A storage stand for a 137 kg gauge has two legs at its front, 120 mm square steel tubes. Their facing sides are 1,260 mm apart and their tops are 2,290 mm above the floor. Design the member that joins them at the top and keeps them square. The gauge's weight rests on the legs and on other rails, so expect only knocks and sideways forces when it is set down.

One thing complicates it. A laser sensor on one leg looks straight up to see whether the gauge is home. Its beam rises 35 mm from that leg's facing side and 10 mm off the leg's centreline, towards the gauge. The lens is at 2,112 mm, below your member. The beam must pass freely, with a few millimetres for aim. Indoor use, 12 a year.

The beam could be avoided by moving the member, but then its sides would no longer line up with the legs. I keep it in line and drill it instead.

It is square tube 120 × 120 × 4 mm in S235, like the legs, so all faces are flush and the weld runs round the whole end. It is sawn square to 1,260 mm.

A 25 mm hole goes through both the lower and upper wall, 35 mm from one end and 10 mm off centre. That gives a thin laser beam about 12 mm all round for aim. The hole sits near the end, where a sideways push bends the member most, and takes about a sixth of its bending strength there: the section modulus falls from 67 to 56 cm³. That is still ample. Even a push as great as the gauge's whole weight, 1,344 N at 2,290 mm, shared by two legs taken as hinged at the floor, bends the member's end with 1.54 kN m. That is 28 MPa, against a yield strength of 235 MPa. A 6 mm vent near the other end lets air out during welding.

The model, in build123d:

```python
"""Sight tie.

Its length runs along z, from the middle. Built in, +x faces the floor, -y the gauge, and +z the leg with the sensor.
"""

from build123d import *

X, Y, Z = Vector(1, 0, 0), Vector(0, 1, 0), Vector(0, 0, 1)
UNDER = (Align.CENTER, Align.CENTER, Align.MAX)
STAND_HALF = 690
POST = 120
POST_WALL = 4
VENT = 6
PARK_SENSOR_X = 10
PARK_LENS = 35
SIGHT_HOLE = 25


def at(spot, up=Z, along=None):
    """The place at spot whose z points up, and whose x points along."""
    return Location(Plane(Vector(spot), along or (Y if abs(up.X) > 0.99 else X - up * up.X), up))


def drill(spots, d, depth, face=Z, sink=0):
    """Holes into the face that looks that way, in the piece being built."""
    with Locations(*[at(spot, face) for spot in spots]):
        Cylinder(d / 2, depth, align=UNDER, mode=Mode.SUBTRACT)
        if sink:
            Cone(d / 2, sink / 2, (sink - d) / 2, align=UNDER, mode=Mode.SUBTRACT)


def box_tube(w, h, wall, length):
    with BuildPart() as tube:
        with BuildSketch():
            RectangleRounded(w, h, 2 * wall)
            RectangleRounded(w - 2 * wall, h - 2 * wall, wall, mode=Mode.SUBTRACT)
        extrude(amount=length / 2, both=True)
    return tube.part


def post_tube(length):
    with BuildPart() as tube:
        add(box_tube(POST, POST, POST_WALL, length))
        drill([(POST / 2, 0, 100 - length / 2)], VENT, POST_WALL, X)
    return tube.part


def make_long_tie():
    return post_tube(2 * STAND_HALF - POST)


with BuildPart() as tie:
    add(make_long_tie())
    drill([(POST / 2, -PARK_SENSOR_X, STAND_HALF - POST / 2 - PARK_LENS)], SIGHT_HOLE, POST, X)

result = tie.part
```
